In a robot's small rotary actuators, oil pushes on a vane that turns the shaft. Three actuators need one each, so three a year.

The chamber has a 41 mm bore and is 18 mm long between aluminium walls. The steel shaft is 17 mm thick. It has a key seat 6 mm wide, 12.8 long and 8 deep with round ends, centred on the chamber's length. The vane fits there with no other fastening. Where it meets the end walls, the shaft carries seal rings, on which the vane's root and its rubber bear: one of PTFE, 17.1 mm across, and one of rubber, 17.6. Oil at up to 4.5 MPa acts on either side and reverses often.

One closed rubber frame must seal against bore, both end walls, shaft and key seat. It is 2 mm thick and 2.5 mm wide, and should be squeezed by 0.5 mm. The vane itself must not scrape the walls.

Full pressure pushes on the vane with 4.5 MPa × 18 × 12 mm = 970 N, 6 mm out from the shaft's surface. The key is 5.92 mm thick and 12 long there, with round ends, and sees about 110 MPa of bending. Phosphor bronze carries that, and is kind to shaft and walls if they touch.

Blade and key are milled as one piece, to one thickness but for the key's foot, so both flanks can be cut in a single set-up. The 0.08 mm of play in the seat lets the vane slide along the shaft and centre itself between the end walls.

It stands 0.3 mm clear of the bore and 0.1 mm clear of each end wall; the rubber bridges these gaps. The rubber's groove runs round the whole edge, key included. Its floor lies 2 mm inside the faces that the rubber seals on, which gives the squeeze, and it is 3 mm wide, so the rubber has room to spread. A lip of 1.46 mm remains on each side.

At the key's foot such lips are too weak to hold the tilting blade. If the seat held it there, 8 mm down, one lip 2 mm high would take 970 N × 6 / 8 = 730 N, which bends it with 730 × 2 / (12 × 1.46² / 6) = 340 MPa, too much for bronze at every reversal. So the last 2.5 mm of the key are 0.1 mm thinner on each flank, and the solid part above the groove bears in the seat instead. It takes 970 N × 6 / 5.5 = 1060 N, which is about 20 MPa of shear on its 55 mm². The tilt brings the foot only 2.5 × 0.08 / 5.5 = 0.04 mm nearer to the seat, so its lips stay clear. They are 1.36 mm thick there and carry only the push of the rubber, which bends them with about 30 MPa.

CAD program (build123d, mm):

```python
"""Small vane. The shaft's axis is z, from the output flange's face; the chamber runs from z = 25 to 43, and the blade points to -x."""

import math
from copy import deepcopy
from types import SimpleNamespace as Sizes
from build123d import *

X, Y, Z = Vector(1, 0, 0), Vector(0, 1, 0), Vector(0, 0, 1)  # across the shaft: along the blade, then through its thickness; Z along the shaft
SIDE = Plane.YZ
FRONT = Plane.XZ
LEAD_IN = 0.5
PIN_BUSH = 14


def grid(u, v):
    return [(u, v), (-u, v), (-u, -v), (u, -v)]


def polar(r, angle):
    return r * math.cos(math.radians(angle)), r * math.sin(math.radians(angle))


def O(u, v, r):
    """In an outline: a circle that the outline runs round. The other entries are corners, (u, v) or (u, v, radius)."""
    return u, v, r, "round"


LARGE_VANE = Sizes(name="Large", rotor="Large", body=88, bore=65, seat=70, shaft=25, gland=18, chamber=27, vane=8, key=11, flange=70, flange_t=6, flexure=19, flexure_r=1.5, groove_r=0, bearing=("16005", 47, 8, 33.3), pad=51,
                   cap_m=4, cap_screw=20, cap_r=39.5, m=5, mount=grid(12, 36), drive=grid(7, 28), speed=240)
SMALL_VANE = Sizes(name="Small", rotor="Small", body=60, bore=41, seat=45, shaft=17, gland=PIN_BUSH, chamber=18, vane=6, key=8, flange=46, flange_t=5, flexure=11.5, flexure_r=1.2, groove_r=0, bearing=("6903", 30, 7, 21.2), pad=39, stop=19, dowel=4,
                   cap_m=3, cap_screw=16, cap_r=26, m=4, mount=grid(20, 14) + grid(14, 20), drive=grid(7, 17), speed=300)
VANE_NECK = 5
SPIGOT = 5
REAR_WALL = 13
VANE_PLAY = 0.05
VANE_END_GAP = 0.1
VANE_TIP_GAP = 0.3
FLEXURE = 6
RACE_COLLAR = (1.25, 1)
SEAL_GROOVE = 3
SEAL_DEPTH = 2
KEY_FLOAT = 0.4
CAP_ANGLES = (30, 90, 155, 210, 270, 330)
KEY_PLAY = 0.08  # a vane is so much thinner than its key seat is wide
FOOT_RELIEF = (2.5, 0.1)  # keeps the groove's lips at the key's foot off the seat: high, and deep on each flank
VANE_RELIEF, VANE_RELIEF_AT = (5.5, 7.5), (-23, 5.5)  # two opposed relief inserts in the large vane hold a stop on trapped oil to 85 N m: across and long; from the axis and from the middle
for v in (LARGE_VANE, SMALL_VANE):
    v.blade = v.vane - KEY_PLAY
    v.cap, v.race = v.flange_t + VANE_NECK, v.flange_t + FLEXURE + RACE_COLLAR[1]
    v.mouth = v.race + v.bearing[2] + 1
    v.floor = v.mouth + SPIGOT
    v.roof = v.floor + v.chamber
    v.middle, v.rear = v.floor + v.chamber / 2, v.roof + REAR_WALL
    v.cap_screws = [polar(v.cap_r, angle) for angle in CAP_ANGLES]


def outline(points):
    """A face in the XY plane whose edge runs through corners, each with its radius, and round circles O(...)."""
    spots = [Vector(p[0], p[1]) for p in points]
    hand = 1 if sum(a.cross(b).Z for a, b in zip(spots, spots[1:] + spots[:1])) >= 0 else -1
    radii, lines = [p[2] if len(p) == 4 else 0 for p in points], []
    for k, a in enumerate(spots):
        j = (k + 1) % len(spots)
        run = spots[j] - a
        out = run.normalized().rotate(Axis.Z, -hand * math.degrees(math.acos((radii[k] - radii[j]) / run.length)))
        lines.append([a + out * radii[k], spots[j] + out * radii[j]])
    ways, arcs = [(b - a).normalized() for a, b in lines], []
    for k, p in enumerate(points):
        turn = math.atan2(ways[k - 1].cross(ways[k]).Z, ways[k - 1].dot(ways[k]))
        if len(p) == 3 and abs(turn) > 1e-3:
            back = p[2] * math.tan(abs(turn) / 2)
            lines[k - 1][1], lines[k][0] = spots[k] - ways[k - 1] * back, spots[k] + ways[k] * back
        if (lines[k][0] - lines[k - 1][1]).length > 1e-6:
            arcs.append(Edge.make_tangent_arc(lines[k - 1][1], ways[k - 1], lines[k][0]))
    return Face(Wire(arcs + [Edge.make_line(a, b) for a, b in lines if (b - a).length > 1e-6]))


def rect(u0, v0, u1, v1, r=0):
    return [(u, v, r)[: 3 if r else 2] for u, v in ((u0, v0), (u1, v0), (u1, v1), (u0, v1))]


def both(half):
    """An outline that is symmetric about u = 0, from its one half."""
    return [*half, *((-p[0], *p[1:]) for p in half[::-1] if p[0])]


def slab(plane, points, a, b, mode=Mode.ADD):
    """Extrudes an outline from a to b along the axis square to its plane."""
    axis = Vector(*map(abs, plane.z_dir))
    return extrude(Pos(axis * min(a, b)) * (plane * outline(points)), abs(b - a), dir=axis, mode=mode)


def on(at, z=Z, x=None):
    """A place: its origin, its z axis and, where it matters, its x axis."""
    z = Vector(z)
    return Location(Plane(Vector(at), x_dir=x or (Y if abs(z.X) > 0.9 else X - z * z.X), z_dir=z))


def drill(p, spots, way, d, depth, kind="drill", thread=0, mouth=0, pitch=0):
    """Holes from spots along way. The piece keeps a table of them, and its shape before the first, for the shop."""
    if not hasattr(p, "holes"):
        p.holes, p.blank = [], deepcopy(p.part)
    r, bevel = d / 2, (mouth - d) / 2
    wall = [(r + bevel, 0), (r, bevel), (r, depth)] if mouth else [(r, 0), (r, depth)]
    if 0 < thread < depth:
        wall = [(r, 0), (r, thread), (r - pitch / 2, thread), (r - pitch / 2, depth)]
    tool = Solid.revolve(FRONT * outline([(0, 0), *wall, (0, depth)]), 360, Axis.Z)
    add([on(at, way) * Rot(0, 0, 25) * tool for at in spots], mode=Mode.SUBTRACT)
    p.holes += [Sizes(at=Vector(at), way=Vector(way), d=d, depth=depth, kind=kind, thread=thread, mouth=mouth, pitch=pitch) for at in spots]


def ream(p, spots, way, d, depth):
    """H7 holes with a lead-in."""
    drill(p, spots, way, d, depth, "fit", mouth=d + 2 * LEAD_IN)


def done(p, male=()):
    """The finished piece, with its hole table and turned outline; male: outside threads (diameter, from, to) on its axis."""
    part = p.part
    part.holes, part.turned, part.male = p.holes if hasattr(p, "holes") else [], p.turned if hasattr(p, "turned") else None, male
    part.blank = lambda: p.blank if hasattr(p, "blank") else part
    return part


def key_reach(v):
    """From the key's middle to either end."""
    return v.chamber / 2 - 3


def vane_key(v, wide, play=0):
    reach = key_reach(v) - wide / 2 + play
    return [O(0, v.middle - reach, wide / 2), O(0, v.middle + reach, wide / 2)]


def seal_outline(v, proud):
    """The faces on which the vane seals, in its middle plane: bore, floor, hub, key seat and roof; grown by proud."""
    tip, root, seat, half, key = -v.bore / 2 - proud, proud - v.shaft / 2, v.key - v.shaft / 2 + proud, v.chamber / 2 + proud, key_reach(v) + KEY_FLOAT + proud
    return [(x, v.middle + z) for z, x in both([(half, tip), (half, root), (key, root), (key, seat)])]


def vane_reliefs(v):
    """The places of the relief inserts, one from each face."""
    x, z = VANE_RELIEF_AT
    return [on((x, s * v.blade / 2, v.middle + s * z), Y * s) for s in (-1, 1) if v is LARGE_VANE]


v = SMALL_VANE

tip, root = VANE_TIP_GAP - v.bore / 2, -v.shaft / 2 - VANE_PLAY
with BuildPart() as p:
    slab(FRONT, rect(tip, v.floor + VANE_END_GAP, root, v.roof - VANE_END_GAP), -v.blade / 2, v.blade / 2)
    slab(SIDE, vane_key(v, v.blade), root, foot := v.key - v.shaft / 2)
    for s in (-1, 1):  # the solid part above the foot bears in the seat
        slab(FRONT, rect(foot - FOOT_RELIEF[0], v.floor, foot + 1, v.roof), s * (v.blade / 2 - FOOT_RELIEF[1]), s * v.blade, Mode.SUBTRACT)
    with BuildSketch(FRONT):
        add(outline(seal_outline(v, 1)))
        add(outline(seal_outline(v, -SEAL_DEPTH)), mode=Mode.SUBTRACT)
    extrude(amount=SEAL_GROOVE / 2, both=True, mode=Mode.SUBTRACT)
    for at in vane_reliefs(v):
        ream(p, [at.position], -Plane(at).z_dir, VANE_RELIEF[0], v.blade)

result = done(p)
```
